- Purpose: holds a steel tumbler from the inside while epoxy cures on its outside.
- Tumblers: 70 to 80 mm inside, up to 5 N with resin, turned at 3 rpm about a level axis for up to 24 hours.
- It sits on the end of a plain plastic tube, 20 mm outside and 16 mm inside, cut square. The tube must not touch the tumbler's floor.
- Torque to pass from tube to tumbler: 0.1 N m, from brush and unbalance.
- It gets fouled with resin. The user changes it by hand, without tools and without leaving anything on the tube.
- The tumbler is pushed on by hand and must not be scratched.
- One for each machine, 20,000 a year.

A soft ball fits every tumbler in the range and needs no adjustment. At 90 mm it is squeezed by 10 mm in the widest and 20 mm in the narrowest. Open-cell polyurethane foam gives that much without scratching.

- **Hole:** 17 mm, so it stretches by 3 mm over the tube and holds dry. It can be pulled off again, which glue would prevent.
- **Depth:** 68 mm. The tube reaches 23 mm past the ball's centre, so the band that grips the tumbler lies over it. 22 mm of foam covers the tube's end.
- **Funnel:** the mouth narrows from about 22 to 17 mm, to lead the tube in. 60 mm of grip remain.
- **Grip:** at 5 kPa and friction of 0.6, pi x 20 x 60 mm² gives 11 N, or 0.11 N m. That is barely enough. The tumbler's squeeze adds to it, but samples must be tested.
- **Process:** foamed in a mould parted at the equator, with a core pin for the hole.

The model, in OpenSCAD:

```openscad
// Ball.

$fn = 192;

ball_d = 90;
ball_hole_d = 17;  // stretched dry over the tube
ball_hole_l = 68;
funnel_d = 23;  // leads the tube in
funnel_l = 8;

eps = 0.01;

// half profile, from the bottom of the ball up
module bore() {
    translate([0, -ball_d / 2])
        polygon([
            [-eps, -eps],
            [funnel_d / 2, -eps],
            [funnel_d / 2, 0],
            [ball_hole_d / 2, funnel_l],
            [ball_hole_d / 2, ball_hole_l],
            [-eps, ball_hole_l],
        ]);
}

module ball() {
    rotate_extrude()
        difference() {
            intersection() {
                circle(d = ball_d);
                translate([0, -ball_d / 2 - eps])
                    square([ball_d / 2 + eps, ball_d + 2 * eps]);
            }
            bore();
        }
}

ball();
```
